The boom of a demolition machine ends in a head: two 12 mm cheeks, inner faces 167 mm apart, that carry the elbow pin. This part ties the cheeks together underneath, between the last cross wall and the elbow. With the elbow pin as datum, the cross wall's front face is 239 mm behind. The boom's inner tube, 120 mm square and midway between the cheeks, stands 14 mm out of that face, with its underside 163 mm below the pin. The cheeks' lower edge rises from 183 mm below the pin, at 225 mm behind, to 98 mm below, at 107 mm behind. The corner at its lower end is rounded to a radius of 150 mm, so that the edge there lies only 175 mm below. Nothing may hang under that edge, since the folded arm passes there. When the arm is slewed against an obstacle, it bends the head sideways with 2.2 kN m. Twelve are needed a year, for outdoor work in rubble and rain.

Sideways bending pushes one cheek forward and pulls the other back. With the cheeks' middles 179 mm apart, 2.2 kN m makes about 12 kN in each, and something must keep them from shearing past one another. A flat plate welded between them does that directly.

It is a rectangle of 8 mm S355, 115 x 167 mm, laser-cut with no holes. If it carried the 12 kN alone as shear, the stress would be 12,000 / (115 x 8) = 13 MPa, so stiffness and an easy weld decide the thickness.

The plate is set at about 34°, close to the slope of the cheeks' edge, and just inside it; only its lowest corner comes level with the rounded edge. It is therefore out of the folded arm's way, and the cheeks' edges shield it. A gap of about 7 mm to the cross wall, at the plate's lowest end, lets water out on both sides of the tube. Under the tube's end only 1.4 mm is left above the plate, which grit can fill.

The part in CadQuery (millimetres):

```python
"""Head belly, drawn flat about its own middle: x runs up its slope toward the elbow, y across the head.

HEAD_BELLY holds the two ends of its middle line in the side view, forward and up, where the elbow pin lies at (1655, 78).
"""

from math import dist
import cadquery as cq

COLUMN_PLATE_T = 8
HEAD_INSIDE = 83.5
HEAD_BELLY = ((1425, -95), (1520, -30))

length = dist(*HEAD_BELLY)
width = 2 * HEAD_INSIDE
thickness = COLUMN_PLATE_T

result = cq.Workplane("XY").box(length, width, thickness)
```
